This pinion drives the output wheel of a servo, so it carries the highest tooth force in the train. It runs free on a fixed, hardened 1.5 mm pin. Height zero is the face where it meets its own wheel.

- Its own wheel: steel, from −2.0 to 0, with a plain 4.37 mm bore; the two must turn as one.
- Output wheel: 33 teeth, module 0.5, 20°, profile shift −0.35, from 0.3 to 3.9, at 11.0 mm centre distance. Ratio 3:1.
- The next part on the pin begins at 4.05.
- Output torque 0.69 N·m when the arm jams; up to 0.25 N·m through this part.
- Shock and reversals, greased.
- Quantity: 200,000 a year.

When the arm jams, the teeth carry 690 / 8.25 = 84 N. That calls for case-hardened steel: hard flanks and a tough core.

A ratio of 3:1 means 11 teeth, shifted out by 0.35 modules, which thickens their roots. They are 4.0 mm long against the output's 3.6 mm face and stop 0.05 mm short of the next part.

A plain shank, 4.41 mm across and 2.0 mm long, is pressed into the wheel, 0.04 mm tight as drawn. I estimate that it slips only above three times the stall torque, which a test must confirm. The shank is smaller than the 4.6 mm root circle, so the hob runs out over it without marking the fit.

The 1.55 mm bore leaves 0.05 mm of play on the pin, with a lead-in at both ends. The blank is turned to size, hobbed, then hardened.

CAD program (CadQuery, mm):

```python
"""Gear C pinion."""

from math import acos, asin, atan2, cos, hypot, pi, radians, sin, sqrt, tan
import cadquery as cq

STAGE_4 = {"module": 0.5, "pinion": 11, "shift": 0.35}  # this pinion and the output wheel; coarse enough for that wheel to be sintered
PRESSURE_ANGLE = 20
TOOTH_DEPTH = 2.25
ROOT_FILLET = 0.38
THINNING = 0.01
GEAR_BORE = 1.55
FINE_CHAMFER = 0.15
C_PINION_H = 4.0
C_FACE = 2.0
C_SHANK_D = 4.41


def tip_radius(module, teeth, shift):
    return module * (teeth / 2 + 1 + shift)


def toothed(module, teeth, shift, thinning=THINNING):
    """An involute spur gear's outline, with a tooth on +X and a fillet at each root."""
    angle, fillet_r = radians(PRESSURE_ANGLE), ROOT_FILLET * module
    base, tip = module * teeth / 2 * cos(angle), tip_radius(module, teeth, shift)
    root = tip - TOOTH_DEPTH * module

    def half_angle(r):
        roll = acos(min(base / r, 1))
        return (pi / 2 + 2 * shift * tan(angle) - thinning / module) / teeth + tan(angle) - angle - tan(roll) + roll

    # The fillet meets the flank at its foot, on the radial line under the base circle, and the root circle at its toe
    foot = sqrt(root * (root + 2 * fillet_r))
    spread = asin(fillet_r / (root + fillet_r))
    toe_turn = half_angle(foot) + spread

    # The middle of the fillet's arc
    bisector = (toe_turn + half_angle(foot)) / 2 + 5 * pi / 4
    x = (root + fillet_r) * cos(toe_turn) + fillet_r * cos(bisector)
    y = (root + fillet_r) * sin(toe_turn) + fillet_r * sin(bisector)

    corners = [
        (root, toe_turn),
        (hypot(x, y), atan2(y, x)),
        *((r, half_angle(r)) for r in (foot, base, (base + tip) / 2, tip)),
    ]

    outline, pitch = cq.Workplane("XY"), 2 * pi / teeth
    for k in range(teeth):
        low, high = [
            [(r * cos(k * pitch + side * turn), r * sin(k * pitch + side * turn)) for r, turn in corners]
            for side in (-1, 1)
        ]
        outline = outline.lineTo(*low[0]) if k else outline.moveTo(*low[0])
        outline = (
            outline
            .threePointArc(low[1], low[2])
            .lineTo(*low[3])
            .threePointArc(low[4], low[5])
            .lineTo(*high[5])
            .threePointArc(high[4], high[3])
            .lineTo(*high[2])
            .threePointArc(high[1], high[0])
        )
    return outline.close()


def pinion(stage, thinning=THINNING):
    return toothed(stage["module"], stage["pinion"], stage["shift"], thinning)


def bore(body, d, mouth, lead_in=FINE_CHAMFER):
    """A through bore with a lead-in at the given mouth."""
    return body.faces(mouth).workplane(origin=(0, 0, 0)).cskHole(d, d + 2 * lead_in, 90)


stage = STAGE_4
width = C_PINION_H
shank_d = C_SHANK_D
shank_l = C_FACE

gear = (
    cq.Workplane("XY", origin=(0, 0, -shank_l))
    .circle(shank_d / 2)
    .extrude(shank_l)
    .faces("<Z")
    .edges()
    .chamfer(FINE_CHAMFER)
    .union(pinion(stage).extrude(width))
)
gear = bore(gear, GEAR_BORE, "<Z")
gear = bore(gear, GEAR_BORE, ">Z")

result = gear
```
